Design the first gear after the motor in the lift drive of a toy robot.

- It turns on a fixed 2 mm steel pin, between two bosses 7.1 mm apart.
- Input: brass worm, one start, module 0.5, 5 mm pitch diameter. Its axis crosses at right angles, 10 mm from the pin and 1.7 mm from the face of the first boss.
- Output: a 48-tooth spur wheel, module 0.5, its teeth shifted inward by 0.3 of the module, on a parallel pin 14.5 mm away. Its 2.8 mm wide teeth start 3.8 mm from the first boss.
- Speed: up to 417 rpm, for about 2 s at a time.
- Torque: 27 N mm when the drive's overload clutch slips.
- Greased, closed case, indoors.
- 100,000 a year.

The centre distances settle the teeth: 30 for the worm and 10 for the output, in one piece.

Acetal suits a gear that slides on brass all its life, and moulding gives both toothings at once. The teeth for the worm are straight, not slanted to its 5.7° lead, so the piece leaves the mould without turning. They touch the worm only over a small spot, but the force there is just 27 / 7.5 = 3.6 N.

These teeth are 3 mm wide and centred on the worm. The pinion is 3.7 mm long and overlaps its mate at both ends. It carries 27 / 2.5 = 11 N. Its teeth are shifted outward by 0.3 of the module, which thickens their roots and leaves about 1 mm of wall round the bore.

The bore is 2.1 mm, for free running on the pin, with a small lead-in. Overall length is 6.7 mm, so 0.2 mm remains at each boss.

The part in build123d (millimetres):

```python
"""Worm wheel. Z = 0 is the worm's axis; the first boss's face lies at Z = 1.7, and the pinion points away from it."""

import math
from build123d import *

def toward(start, length, angle):
    return start[0] + length * math.cos(math.radians(angle)), start[1] + length * math.sin(math.radians(angle))


ORIGIN = (0, 0)
FINE = 0.5  # module
SHIFT, THINNING = 0.3, 0.1  # in modules: the pinion's teeth are shifted out, the worm's are not; both are thinned
PIN = 2
WORM_WHEEL = 30
LIFT_STAGES = [(FINE, 10, 48), (0.6, 13, 40), (0.8, 10, 30)]  # module, pinion, wheel
WORM_GEAR_Z = (-5.2, -1.5, 1.5)


def turned(profile, at=ORIGIN):
    """A solid of revolution about Z from (radius, z) corners; a third number rounds the corner."""
    face = Face(Wire.make_polygon([(p[0], 0, p[1]) for p in profile]))
    for p in profile:
        if len(p) > 2:
            face = face.fillet_2d(p[2], [face.vertices().sort_by_distance((p[0], 0, p[1]))[0]])
    return Pos(*at) * Solid.revolve(face, 360, Axis.Z)


def hole(at, d, z0, z1, lead=0, draft=0):
    """A parallel hole or peg. lead: a lead-in at the hole's mouth z0, or, if negative, on the peg's tip z1."""
    r, step = d / 2, math.copysign(abs(lead), z1 - z0)
    end = r - (abs(z1 - z0) - abs(lead)) * math.tan(math.radians(draft))
    side = [(r + lead, z0), (r, z0 + step), (end, z1)] if lead > 0 else [(r, z0), (end, z1 - step), (end + lead, z1)] if lead else [(r, z0), (end, z1)]
    return turned([(0, z0), *side, (0, z1)], at)


def join(*features):
    add(list(features), clean=False)


def cut(*features):
    add(list(features), mode=Mode.SUBTRACT, clean=False)


def teeth(module, count, z0, z1, shift=0):
    """Involute teeth, 20 degrees, the first on +X."""
    pitch = module * count / 2
    base, root, tip = pitch * math.cos(math.radians(20)), pitch - module * (1.25 - shift), pitch + module * (1 + shift - 0.15 * (shift > 0))

    def half(r):
        roll = math.acos(min(base / r, 1))
        thick = (math.pi / 2 + 2 * shift * math.tan(math.radians(20)) - THINNING) / count
        return math.degrees(thick + math.tan(math.radians(20)) - math.radians(20) - math.tan(roll) + roll)

    radii, edges = (root, (max(base, root) + pitch + module * shift) / 2 + 0.2 * module, tip), []
    for k in range(count):
        up, down = ([(*toward(ORIGIN, r, 360 * k / count + s * half(r)), z0) for r in radii] for s in (-1, 1))
        after = (*toward(ORIGIN, root, 360 * (k + 1) / count - half(root)), z0)
        edges += [Edge.make_three_point_arc(*up), Edge.make_line(up[2], down[2]), Edge.make_three_point_arc(*down[::-1]), Edge.make_line(down[0], after)]
    return Solid.extrude(Face(Wire(edges)), (0, 0, z1 - z0))


low, step, top = WORM_GEAR_Z
with BuildPart() as gear:
    join(teeth(FINE, WORM_WHEEL, step, top), teeth(FINE, LIFT_STAGES[0][1], low, step, SHIFT))
    cut(hole(ORIGIN, PIN + 0.1, top, low, 0.3))

result = gear.part
```
